In each of a welding positioner's two worm gearboxes, a keyed pinion shaft is held in the hollow output hub by an M10 screw in the shaft's end, and a part is needed that passes the screw's pull to the hub. The hub's end face is 40 mm across with a 25 mm bore, its keyway reaches 15.8 mm from the axis, the shaft ends 2 mm inside, and the screw sits on a lock washer 16 mm across. The gears are spur, so there is no steady end thrust beyond the clamping; 600 are needed a year, for use in grinding dust.

The 16 mm lock washer would drop straight into the 25 mm bore, so something stiff must bridge it. This is a plain disc, 36 mm across and 6 mm thick, with an 11 mm hole for the M10 screw.

At 36 mm, less its chamfer, it bears on a ring 5 mm wide around the bore. Its flat face also reaches 1.7 mm past the bottom of the keyway, so it is supported all the way round, and it stays inside the hub's 40 mm edge. Because the shaft stops 2 mm short, the disc presses on the hub and never on the shaft.

The screw bends the disc across the bore. C45 resists this better than mild steel. The pull passes from the lock washer's edge, at 8 mm radius, to the bore's edge at 12.5 mm. At 48 N m, usual for class 8.8, the screw pulls about 24 kN, which makes 24,000 x 4.5 / π = 34,400 N mm across the disc. Its section there, 25 x 6 mm, has a modulus of 150 mm³, so the stress is 230 MPa, against a yield of about 300 MPa for normalised C45. At 4 mm thick the stress would be 515 MPa, and the disc would dish into the bore; at 5 mm it would still be 330 MPa. The disc thus bears the screw's full torque. An M10 x 25 screw passes the 1 mm lock washer, the disc and the 2 mm gap, and still has 16 mm of thread in the shaft. It is turned from 40 mm bar, which gives flat, parallel faces in one simple job, then blackened against rust. All its edges have 0.5 mm chamfers.

The model, in build123d:

```python
"""Shaft washer."""

from build123d import *

CLEAR = {3: 3.4, 4: 4.5, 5: 5.5, 6: 6.6, 8: 9, 10: 11, 12: 13.5, 16: 17.5}  # ISO 273 medium
SHAFT_WASHER_T = 6  # bears the M10 screw's full torque across the hub's bore


def outline(plane, corners):
    """A sketch through corners (u, v) or (u, v, radius)."""
    points = [tuple(c[:2]) for c in corners]
    area = sum(a[0] * b[1] - a[1] * b[0] for a, b in zip(points, points[1:] + points[:1]))
    with BuildSketch(plane) as sketch:
        Polygon(*(points if area > 0 else points[::-1]), align=None)
        for u, v, radius in (c for c in corners if len(c) == 3):
            fillet(sketch.vertices().sort_by_distance((u, v, 0))[0], radius)
    return sketch.sketch


def turned(profile, mode=Mode.ADD):
    revolve(outline(Plane.XZ, profile), Axis.Z, mode=mode)


bore = CLEAR[10]
d = 36
length = SHAFT_WASHER_T
edge = 0.5

with BuildPart() as p:
    turned([(bore / 2, 0), (d / 2, 0), (d / 2, length), (bore / 2, length)])
    if edge:
        chamfer(p.edges().filter_by(GeomType.CIRCLE), edge)

result = p.part
```
